A gearbox drives a wheel shaft that has its own bearings. The part between them must pass torque and no side load. Positions are measured from the collar on the gearbox shaft.

- Both shafts have involute splines: module 1.25, 20 teeth, 20°, 27.5 mm over the tips. The teeth are 0.15 mm thin on the pitch circle.
- The gearbox spline runs from 0 to 18 mm, the wheel shaft's from 45 to 61 mm.
- The wheel shaft then has a 21.5 mm neck up to a 30 mm shoulder at 73 mm.
- The shafts may be 0.3 mm out of line.
- Peak torque is 180 N m, in both directions.
- The bore around it is 55 mm at its narrowest.
- It runs in a closed box at up to 75 rpm.
- 40 are needed a year.

A sleeve with one internal spline along its whole length can float on both shafts. It is turned from 42CrMo4, broached in one pass and blackened.

At 72 mm long it has 0.5 mm to the collar at one end and to the shoulder at the other, so it needs no clip. To take up 0.3 mm of offset it tilts by 0.3 over the 44 mm between the splines' middles. Across the 18 mm spline that uses 0.12 mm of the teeth's 0.15 mm of play.

The 35 mm outside leaves 3.45 mm of wall over the tooth roots, where 180 N m makes 37 MPa of shear. With a 23.5 mm bore the teeth overlap by 2 mm. On the shorter spline, with 14.5 mm at full depth, the flanks see 180,000 / (12.75 x 20 x 2 x 14.5) = 24 MPa if all teeth share. Both ends are chamfered to find the splines.

CAD program (FreeCAD, mm):

```python
"""Coupling. Its gearbox end is at z = 0, which is 0.5 mm from the collar; COLLAR_X and THREAD_X (the shoulder) are measured from the middle of the axle."""

import math
import FreeCAD as App
import Part
from FreeCAD import Vector

THREAD_X = 237
SPLINE_MODULE = 1.25
SPLINE_TEETH = 20
SPLINE_D = SPLINE_MODULE * SPLINE_TEETH
SPLINE_ROOT_D = SPLINE_D - 2.5 * SPLINE_MODULE
COLLAR_X, COUPLING_D, COUPLING_BORE, COUPLING_ROOT_D, COUPLING_FLOAT = 164, 35, 23.5, 28.1, 0.5
COUPLING_L = THREAD_X - COLLAR_X - 2 * COUPLING_FLOAT
Z = Vector(0, 0, 1)


def sin(degrees):
    return math.sin(math.radians(degrees))


def cos(degrees):
    return math.cos(math.radians(degrees))


def flank(tip_d, thickness):
    """Points up one involute flank of a spline tooth that lies along x; thickness is that on the pitch circle."""
    base = SPLINE_D / 2 * cos(20)

    def involute(r):
        return math.degrees(math.sqrt((r / base) ** 2 - 1) - math.acos(base / r))

    radii = (base, (base + tip_d / 2) / 2, tip_d / 2)
    angles = [math.degrees(thickness / SPLINE_D) + involute(SPLINE_D / 2) - involute(r) for r in radii]
    return [(r * cos(a), r * sin(a)) for r, a in zip((SPLINE_ROOT_D / 2 - 0.3, *radii), (angles[0], *angles))]


COUPLING_FLANK = flank(COUPLING_ROOT_D, math.pi * SPLINE_MODULE / 2)


def spline_teeth(side, length):
    other = [Vector(x, -y, 0) for x, y in side]
    side = [Vector(x, y, 0) for x, y in side]
    edges = [
        Part.LineSegment(side[1], side[0]).toShape(),
        Part.LineSegment(side[0], other[0]).toShape(),
        Part.LineSegment(other[0], other[1]).toShape(),
        Part.Arc(other[1], other[2], other[3]).toShape(),
        Part.LineSegment(other[3], side[3]).toShape(),
        Part.Arc(side[3], side[2], side[1]).toShape(),
    ]
    tooth = Part.Face(Part.Wire(edges)).extrude(Z * length)
    return [tooth.rotated(Vector(0, 0, 0), Z, i * 360 / SPLINE_TEETH) for i in range(SPLINE_TEETH)]


def make_tube(outside, bore, length, edge=0.0):
    tube = Part.makeCylinder(outside / 2, length).cut(Part.makeCylinder(bore / 2, length))
    if edge:
        tube = tube.makeChamfer(edge, [e for e in tube.Edges if isinstance(e.Curve, Part.Circle)])
    return tube


# it floats on both splines, whose backlash takes up 0.3 of offset between gearbox and hub
part = make_tube(COUPLING_D, COUPLING_BORE, COUPLING_L, 0.6)
part = part.cut(spline_teeth(COUPLING_FLANK, COUPLING_L))

result = part
Part.show(result)
```
